Four of these feet carry an underwater drone on land and hold the ends of its two ballast bars, which makes 600 a year. Taking the underside of the drone's plate as zero, the ground lies 24 mm below and the bar's axis 12.5 mm below; the bar is 22 mm across and ends in a pin 7.8 mm across and 6 mm long, and the plate has two 3.8 mm holes, 13 mm apart across the bar, with 4.5 mm of plate left under their counterbores. The drone weighs about 5.6 kg and may land on one foot, so allow 55 N, in sun, fresh water and sea water.

ASA stands sun and sea water, and the load is small: 55 N over the 23 × 10 mm top face is 0.24 MPa. Printing suits a piece with a blind hole and two cross holes.

The lower end is a half round of 11.5 mm radius about the bar's axis. It reaches 0.5 mm below the bar, so on flat ground the foot takes the wear and not the bar.

The 10 mm thickness holds a pin hole 8.2 mm across and 6.5 mm deep, with 3.5 mm of floor behind it. Two 2.8 mm pilot holes, 9.5 mm deep, take 3.5 × 13 tapping screws, which reach 8.5 mm into the foot.

It prints lying on its outer face, so the pin hole opens upward and needs no support. The screws then lie along the layers and could split them, so they mustn't be overtightened.

The part in OpenSCAD (millimetres):

```openscad
// Skid hanger. Lies on its outer face; +y is up on the robot. The bar's axis is x = y = 0, and the plate's underside y = 12.5.

$fn = 96;

PLATE_Z = 24;                                   // underside of the plate, above the ground
TAPPING_PILOT = 2.8;
HANGER_W = 23;
HANGER_T = 10;
SKID_PIN_D = 8;
SKID_PIN_L = 6;
HANGER_PITCH = 13;
SKID_Z = HANGER_W / 2;
SIDES = [1, -1];
CHAMFER = 1;
eps = 0.01;

// Round below, square at the plate; the chamfer leaves out the plate's edge
module body() {
    r = HANGER_W / 2;
    hull() {
        cylinder(h = CHAMFER, r1 = r - CHAMFER, r2 = r);
        translate([0, 0, CHAMFER])
            cylinder(h = HANGER_T - CHAMFER, r = r);
        translate([0, PLATE_Z - SKID_Z, 0])
            rotate([90, 0, 0])
                linear_extrude(PLATE_Z - SKID_Z)
                    polygon([
                        [-r + CHAMFER, 0], [r - CHAMFER, 0],
                        [r, CHAMFER], [r, HANGER_T],
                        [-r, HANGER_T], [-r, CHAMFER]
                    ]);
    }
}

module pin_hole() {
    r = SKID_PIN_D / 2 + 0.1;
    sink_r = SKID_PIN_D / 2 + 0.8;
    depth = SKID_PIN_L + 0.5;
    translate([0, 0, HANGER_T - depth])
        cylinder(h = depth + eps, r = r);
    translate([0, 0, HANGER_T - (sink_r - r)])
        cylinder(h = sink_r - r + eps, r1 = r, r2 = sink_r + eps);
}

difference() {
    body();
    pin_hole();
    for (s = SIDES)
        translate([s * HANGER_PITCH / 2, PLATE_Z - SKID_Z + eps, HANGER_T / 2])
            rotate([90, 0, 0])
                cylinder(h = 9.5 + eps, d = TAPPING_PILOT);
}
```
